Inside a self-emptying dock, dust has to travel straight up from the suction mouth to the bag. Design the pipe between the lower elbow and the upper one. Heights are from the floor.

1. Both elbows have round sockets for a 30 mm pipe, 8 mm deep. The lower one's floor is at 46 mm and the upper one's at 246 mm.
2. The pipe is glued at its upper end and where it passes through a chamber's floor, from 149 to 157 mm, but slides out of the lower socket for service.
3. Fluff and hair must not catch, so keep the bore smooth and at least 26 mm wide.
4. The suction inside reaches 25 kPa below the room's pressure.
5. It is never seen.
6. Needed: 60,000 a year.

A straight pipe with nothing on it doesn't deserve a mould. To mould 200 mm of thin pipe I'd need a long core and draft, and the bore would taper. Extruded ABS tube is smooth and parallel, and a saw cuts it to length.

The outside is 30 mm, to fit the sockets. A wall of 1.2 mm leaves a bore of 27.6 mm, above the 26 mm asked for.

Suction could flatten a thin pipe, so I check that. A long tube of this plastic buckles at about 2E(t/D)³/(1 - ν²) = 2 × 2,200 × (1.2/28.8)³/0.88 = 0.36 MPa, which is 14 times the 25 kPa it sees.

From one socket's floor to the other's is 200 mm. A pipe of that length would have no play, and one sawn even slightly long would hold the chamber off its seat. So the length is 199 mm, give or take 0.3 mm; pushed home in the upper socket, the pipe ends about 1 mm above the lower one's floor and still reaches 7 mm into that socket. Square, deburred ends are all the finishing it needs, so that no burr catches hair. ABS also takes the glue at the upper end well.

CAD program (FreeCAD, mm):

```python
"""Riser. z = 0 is its lower end, 47 mm above the floor."""

import FreeCAD as App
import Part
from FreeCAD import Vector

RISER_D = 30
RISER_WALL = 1.2
RISER_Z0 = 46  # floor of the lower socket
RISER_Z1 = 246  # floor of the upper socket
RISER_PLAY = 1  # at the lower end, so that the chamber can seat

outer = RISER_D
inner = RISER_D - 2 * RISER_WALL
t = RISER_Z1 - RISER_Z0 - RISER_PLAY  # sawn to 0.3 either way

result = Part.makeCylinder(outer / 2, t).cut(Part.makeCylinder(inner / 2, t))
Part.show(result)
```
